Design the rear half of an air actuator's housing, 20,000 a year. Measured back from the joint plane, it closes 9 mm of a 29 mm chamber, then holds a 1.5 mm O-ring on a 7.8 mm shaft step, a 10.2 × 0.8 mm back-up ring behind it and a 10 × 2.5 mm ball bearing from 13.5 mm. The shaft's 6 mm end runs on out of the back. Seen from the front, 4.95 mm stopper pins enter the chamber's end at radius 10.5 mm, at 270 and 45 degrees. All at radius 18 mm, two 3 mm dowels come from the front half at 10 and 170 degrees, and three M4 × 20 bolts with 6 × 4 mm heads pass through at 90, 210 and 330. A switch carrier sits on the back, 16 mm from the joint, with lugs 7.2 mm wide and M3 screws at 30, 150 and 270. It must hold 1.05 MPa and let M4 cap screws on a 36 mm square pass.

Everything but the holes and notches is round, so it is turned from 6061-T6 bar. At 42 mm diameter it leaves about 1 mm beside a 7 mm cap head on the 36 mm square.

The bearing seat ends exactly at the 16 mm back face. Without the boss behind it, 14 mm wide and 1.5 mm high, the bearing would have no shoulder.

Six equal notches, 8.6 mm wide and 4.3 mm deep, are milled in the back with one cutter. Three sink the bolt heads below the face and three take the carrier's lugs. The M3 holes in the lug notches are blind and stop about 2.7 mm short of the joint, so besides the dowels only the body bolts cross the sealed face.

The dowel holes are 3.03 mm, a sliding fit, because the dowels are pressed into the other half. The chamber's mouth is 0.25 mm wider in radius, as a lead-in for what slides into it.

The part in CadQuery (millimetres):

```python
"""Rear body. z = 0 is the joint plane and the body lies toward -z; angles run anticlockwise from +x, seen from the front (+z)."""

import math
import cadquery as cq

BODY_D = 42
REAR_L = 16
BOSS_D, BOSS_H, BOSS_UNDER = 14, 1.5, 0.03  # pilot boss, 14 h9 over its anodising, and so turned under size
EDGE, REAR_EDGE = 0.3, 0.2
SINK = 0.3
M3, M4, M5 = 3, 4, 5
CORE_D = {M3: 2.5, M4: 3.3, M5: 4.2}
DRILL_POINT = 140
CHAMBER_D, CHAMBER_L, CHAMBER_FILLET = 29, 18, 1.5
SEAL_BORE, SEAT_LEAD = 10.4, 0.4
LEAD, LEAD_L = 0.25, 0.8  # 17 degree lead-in of chamber and seal bore; each mouth is wider than the seals that enter it
BEARING_D, BEARING_W, BEARING_Z = 10, 2.5, 13.5  # miniature ball bearing MR106, 6 x 10 x 2.5
BEARING_PRESS = 0.01
RELIEF_D, RELIEF_H, SHAFT_HOLE = 8.4, 0.3, 6.2
POCKET_D, POCKET_H, PIN_CIRCLE_R = 5, 2, 10.5
WIDE_AT, NARROW_AT = 270, 45
DOWEL_D, DOWEL_L, DOWELS_AT = 3, 10, (10, 170)  # ISO 2338; they centre and clock the rear body, one way only
DOWEL_PLAY = 0.03
DOWEL_DRILL = 2.8
DOWEL_ROOM = 1
BOLT_CIRCLE = 36
BOLTS_AT, LUGS_AT = (90, 210, 330), (30, 150, 270)
NOTCH_W, NOTCH_H, NOTCH_R, NOTCH_FILLET = 8.6, 4.3, 14.5, 3.5
BOLT_HOLE = 4.2
LUG_TAP, LUG_DRILL = 7, 8.5  # blind M3 holes for the switch base
CHAMBER_R, CHAMBER_END = CHAMBER_D / 2, CHAMBER_L / 2
BOLT_R, DOWEL_IN = BOLT_CIRCLE / 2, DOWEL_L / 2
SEAT_D = BEARING_D - BEARING_PRESS
SEAT_Z = BEARING_Z + BEARING_W
NOTCH_Z = NOTCH_H - REAR_L


def polar(radius, angle):
    return radius * math.cos(math.radians(angle)), radius * math.sin(math.radians(angle))


BOLT_SPOTS = [polar(BOLT_R, a) for a in BOLTS_AT]
LUG_SPOTS = [polar(BOLT_R, a) for a in LUGS_AT]
DOWEL_SPOTS = [polar(BOLT_R, a) for a in DOWELS_AT]
POCKET_SPOTS = [polar(PIN_CIRCLE_R, a) for a in (WIDE_AT, NARROW_AT)]
POCKET = [(0, 1), (POCKET_D / 2 + EDGE + 0.1, 1), (POCKET_D / 2 + EDGE + 0.1, 0.1), (POCKET_D / 2, -EDGE), (POCKET_D / 2, -POCKET_H), (0, -POCKET_H)]


def blind_tap(d, thread, drill, sink=SINK):
    """Section of a countersunk tapped hole from z = 0 down, with the drill's point."""
    r, point = CORE_D[d] / 2, CORE_D[d] / 2 / math.tan(math.radians(DRILL_POINT / 2))
    return [(0, 0), (d / 2 + sink, 0), (d / 2, -sink), (d / 2, -thread), (r, -thread), (r, -drill), (0, -drill - point)]


def dowel_hole(d, depth):
    """Section of a countersunk hole from z = 0 down, reamed to that depth, with the drill's end beyond."""
    r, point = DOWEL_DRILL / 2, DOWEL_DRILL / 2 / math.tan(math.radians(DRILL_POINT / 2))
    return [(0, 0), (d / 2 + SINK, 0), (d / 2, -SINK), (d / 2, -depth), (r, -depth), (r, -depth - DOWEL_ROOM), (0, -depth - DOWEL_ROOM - point)]


def turned(section):
    """The solid of a section (r, z) revolved about z."""
    return cq.Workplane("XZ").polyline(section).close().revolve(360, (0, 0, 0), (0, 1, 0))


def make_rear_body():
    boss_r = (BOSS_D - BOSS_UNDER) / 2
    body = (
        cq.Workplane("XZ")
        .moveTo(CHAMBER_R + LEAD, 0)
        .lineTo(CHAMBER_R, -LEAD_L)
        .lineTo(CHAMBER_R, CHAMBER_FILLET - CHAMBER_END)
        .tangentArcPoint((-CHAMBER_FILLET, -CHAMBER_FILLET))
        .lineTo(SEAL_BORE / 2 + LEAD, -CHAMBER_END)
        .lineTo(SEAL_BORE / 2, -CHAMBER_END - LEAD_L)
        .lineTo(SEAL_BORE / 2, -BEARING_Z)
        .lineTo(SEAT_D / 2, -BEARING_Z - SEAT_LEAD)
        .lineTo(SEAT_D / 2, -SEAT_Z)
        .lineTo(RELIEF_D / 2, -SEAT_Z)
        .lineTo(RELIEF_D / 2, -SEAT_Z - RELIEF_H)
        .lineTo(SHAFT_HOLE / 2, -SEAT_Z - RELIEF_H)
        .lineTo(SHAFT_HOLE / 2, -REAR_L - BOSS_H)
        .lineTo(boss_r - EDGE, -REAR_L - BOSS_H)
        .lineTo(boss_r, -REAR_L - BOSS_H + EDGE)
        .lineTo(boss_r, -REAR_L)
        .lineTo(BODY_D / 2 - REAR_EDGE, -REAR_L)
        .lineTo(BODY_D / 2, -REAR_L + REAR_EDGE)
        .lineTo(BODY_D / 2, 0)
        .close()
        .revolve(360, (0, 0, 0), (0, 1, 0))
    )

    pocket = turned(POCKET)
    for x, y in POCKET_SPOTS:
        body = body.cut(pocket.translate((x, y, -CHAMBER_END)))

    dowel = turned(dowel_hole(DOWEL_D + DOWEL_PLAY, DOWEL_IN + DOWEL_ROOM))
    for x, y in DOWEL_SPOTS:
        body = body.cut(dowel.translate((x, y, 0)))

    notch = (
        cq.Workplane("XY", origin=(NOTCH_R, 0, -REAR_L))
        .box(BODY_D / 2 + 2 - NOTCH_R, NOTCH_W, NOTCH_H, centered=(False, True, False))
        .edges("|Z and <X")
        .fillet(NOTCH_FILLET)
    )
    for angle in BOLTS_AT + LUGS_AT:
        body = body.cut(notch.rotate((0, 0, 0), (0, 0, 1), angle))

    body = body.cut(cq.Workplane("XY").pushPoints(BOLT_SPOTS).circle(BOLT_HOLE / 2).extrude(-REAR_L))

    lug_hole = turned(blind_tap(M3, LUG_TAP, LUG_DRILL)).rotate((0, 0, 0), (1, 0, 0), 180)
    for x, y in LUG_SPOTS:
        body = body.cut(lug_hole.translate((x, y, NOTCH_Z)))
    return body


result = make_rear_body()
```
